Slotted optical sensors tell a linear axis where its carriage is. Each needs a mount on the base, in the corner between a 16 mm wide ledge and an upright wall. Measure from that corner.

- Wall: a T-slot with a 3.4 mm mouth runs along it, 12.1 up, with M3 square nuts. Sensor leads lie in a groove from 0.5 to 3.7 up and must be kept in.
- Sensor: 13 wide, with a 3 mm foot and two 3.2 holes 7 apart across the ledge. Its fork is 15.5 tall, centred 9 mm along from the holes and 6.6 long; its slot starts 6.5 above the foot's underside.
- Flag: passes 9.5 from the wall, with its lower edge 11 up.
- Carriage: passes 20 above the ledge.
- The sensor's plug may have to point either way along the axis.
- Position must be adjustable along the stroke. 900 a year.

Height decides the foot. At 3.5 mm thick it puts the fork's top 19 above the ledge, 1 mm under the carriage, and the slot's floor at 10, 1 mm under the flag. It also gives the M3 sensor screws up to six turns of thread.

The wall leg needs only 1.5 mm. It is 19 high and covers the groove, so the leads stay in behind it. An angle with two different legs suits an extrusion: 6061-T6 lengths, sawn to 51 mm, drilled and tapped in a jig, then anodised. One die serves all 900.

Two 3.4 mm holes take the screws into the slot nuts, so the bracket slides anywhere along the base. There are two pairs of tapped holes, 11.5 mm apart. With the plug pointing one way the sensor uses the first pair, and turned round it uses the second. The wall screws, at −20 and 4 from the middle, then clear its fork both times. The foot also has two 4 mm holes.

The part in CadQuery (millimetres):

```python
"""Sensor bracket. Its heel lies on the x axis, in the corner of ledge and wall."""

import cadquery as cq

WIDTH = 170
SIDES = (-1, 1)
CLEARANCE = {3: 3.4, 4: 4.5, 5: 5.5, 6: 6.6, 8: 9}
LEDGE_Z = 41
WALL_Y = 69
T_SLOT_Z = 53.1
BRACKET_L, BRACKET_H, BRACKET_WALL, BRACKET_FOOT = 51, 19, 1.5, 3.5
BRACKET_SCREWS, BRACKET_STATIONS = (-20, 4), (-2, 9.5)
FOOT_HOLES, FOOT_HOLE_D = [(e * 21, -12) for e in SIDES], 4
SENSOR_Y = -9.5
SENSOR_SCREW_Y = 3.5


def bracket_section():
    t, leg = BRACKET_WALL, WIDTH / 2 - WALL_Y
    return [(-leg, BRACKET_FOOT), (-leg, 0), (0, 0), (0, BRACKET_H), (-t, BRACKET_H), (-t, BRACKET_FOOT)]


bracket = (
    cq.Workplane("YZ")
    .polyline(bracket_section())
    .close()
    .extrude(BRACKET_L / 2, both=True)
    .edges("|X and (<Y or >Y or >Z)")
    .fillet(0.4)
    .edges(cq.selectors.NearestToPointSelector((0, -BRACKET_WALL, BRACKET_FOOT)))
    .fillet(1)
)

wall_holes = (
    cq.Workplane("XZ")
    .pushPoints([(x, T_SLOT_Z - LEDGE_Z) for x in BRACKET_SCREWS])
    .circle(CLEARANCE[3] / 2)
    .extrude(BRACKET_WALL)
)
sensor_holes = (
    cq.Workplane("XY")
    .pushPoints([(x, SENSOR_Y + s * SENSOR_SCREW_Y) for x in BRACKET_STATIONS for s in SIDES])
    .circle(3 / 2)
    .extrude(BRACKET_FOOT)
)
foot_holes = cq.Workplane("XY").pushPoints(FOOT_HOLES).circle(FOOT_HOLE_D / 2).extrude(BRACKET_FOOT)

result = bracket.cut(wall_holes).cut(sensor_holes).cut(foot_holes)
```
